The first reduction in a small gearbox turns the drive through a right angle, 3:1, and passes it on at 4:1. This gear does both. It runs freely on a 2 mm steel pin at 4,800 rpm, in grease.

Heights z are along the pin, from the motor's axis, which crosses the pin at z = 0. The motor pinion (PA6, 8 teeth, module 0.5, tip radius 2.63, root radius 1.65) reaches from 9.85 to 4.85 mm from the pin's axis. The next gear (PA6, 36 teeth, module 0.5) lies between z = -1.1 and 1.1, with its axis 11.25 mm away, and overhangs this one. It stands on a round boss, up to 7.7 mm across, that rises beside this gear to z = -1.2. A boss supports this gear at z = -4.3. Another gear on the same pin starts at z = 2.9 and needs something to rest on.

Stalled, the motor gives 2.5 mN m. Quantity: 4,000 a year.

The two ratios fix 24 face teeth and a 9-tooth pinion. They are moulded as one piece, so no joint has to carry the torque of 3 × 2.5 = 7.5 mN m. Both mating gears are PA6, so this one is acetal: unlike plastics wear each other less.

The face teeth stand between radii 5.8 and 7 mm, inside the motor pinion's reach, and their roots widen outward. They are 1 mm high, from z = -2.8 to -1.8. That leaves 0.15 mm at the motor pinion's root and 0.7 mm under the overhanging gear. The disc under them is 14.2 mm across and passes the next gear's boss by 11.25 - 7.1 - 3.85 = 0.3 mm.

The small pinion would be weak where it leaves the disc, so a 6.2 mm shoulder backs its teeth up to z = -1.5, 0.4 mm short of the next gear. The pinion runs on to z = 2.8, past its mesh, and so carries the gear above. The bore is 2.15 mm with a lead-in at the bottom for threading it over the pin.

The part in CadQuery (millimetres):

```python
"""Crown gear."""

from math import acos, cos, degrees, hypot, pi, radians, sin, tan
import cadquery as cq

DRAFT = 1
MODULE, PRESSURE_ANGLE, BACKLASH, ROOT_R = 0.5, 20, 0.16, 0.15
CROWN_TEETH = 24
CROWN_PINION_TEETH = 9
TOOTH_FORM = {CROWN_PINION_TEETH: (0.5, 0.8, 1.5)}
BORE_PLAY = 0.15
RUN_PLAY = 0.2
LEAD_IN = 0.3
CROWN_Z = (-4.2, -2.8, 2.8)  # each gear's heights along the pin: underside, top of its wheel, top of its pinion
FIRST_Z = (-1.1, 1.1, 5.4)
CROWN_D, CROWN_TIP_Z = 14.2, -1.8
CROWN_HUB_D = 6.2  # a shoulder that backs the pinion's teeth, up to just under the next gear
CROWN_TOOTH = [(5.8, 1.0, 0.4), (7, 1.65, 0.25)]  # radius, width at the root, width at the tip
PIN_D = 2
SIDES = (-1, 1)


def polar(r, angle):
    return r * cos(radians(angle)), r * sin(radians(angle))


def from_axis(point):
    return hypot(point.x, point.y)


def spur_gear(teeth, z, height):
    """Involute teeth with filleted roots, one centred on +x."""
    alpha, pitch_r = radians(PRESSURE_ANGLE), MODULE * teeth / 2
    shift, addendum, dedendum = TOOTH_FORM[teeth]
    base_r, root_r, tip_r = pitch_r * cos(alpha), pitch_r + MODULE * (shift - dedendum), pitch_r + MODULE * (shift + addendum)
    thickness = MODULE * (pi / 2 + 2 * shift * tan(alpha)) - BACKLASH / 2

    def half_angle(r):
        roll = acos(min(base_r / r, 1))
        return degrees(thickness / (2 * pitch_r) + tan(alpha) - alpha - tan(roll) + roll)

    flank = (root_r, (root_r + tip_r) / 2 + MODULE / 10, tip_r)
    outline = cq.Workplane("XY", origin=(0, 0, z))
    for k in range(teeth):
        at = k * 360 / teeth
        rising, falling = ([polar(r, at + way * half_angle(r)) for r in flank] for way in SIDES)
        outline = outline.lineTo(*rising[0]) if k else outline.moveTo(*rising[0])
        outline = (
            outline.threePointArc(rising[1], rising[2])
            .lineTo(*falling[2])
            .threePointArc(falling[1], falling[0])
        )
    return (
        outline.close()
        .extrude(height)
        .edges("|Z")
        .filter(lambda e: from_axis(e.Center()) < pitch_r - MODULE / 2)
        .fillet(ROOT_R)
    )


under, face, top = CROWN_Z
tooth = cq.Solid.makeLoft([
    cq.Wire.makePolygon(
        [
            cq.Vector(r, -root / 2, face),
            cq.Vector(r, root / 2, face),
            cq.Vector(r, tip / 2, CROWN_TIP_Z),
            cq.Vector(r, -tip / 2, CROWN_TIP_Z),
        ],
        close=True,
    )
    for r, root, tip in CROWN_TOOTH
])
crown = cq.Workplane("XY").polarArray(0, 0, 360, CROWN_TEETH).eachpoint(lambda loc: tooth.moved(loc))
hub = (
    cq.Workplane("XY", origin=(0, 0, face))
    .circle(CROWN_HUB_D / 2)
    .extrude(FIRST_Z[0] - 2 * RUN_PLAY - face, taper=DRAFT)
)

gear = (
    cq.Workplane("XY", origin=(0, 0, under))
    .circle(CROWN_D / 2)
    .extrude(face - under)
    .union(hub)
    .union(crown)
    .union(spur_gear(CROWN_PINION_TEETH, face, top - face))
)

# The bore, with a chamfer where it opens downward
gear = (
    gear.faces("<Z")
    .workplane(origin=(0, 0, under))
    .hole(PIN_D + BORE_PLAY)
    .faces("<Z")
    .edges(cq.selectors.RadiusNthSelector(0))
    .chamfer(LEAD_IN)
)

result = gear
```
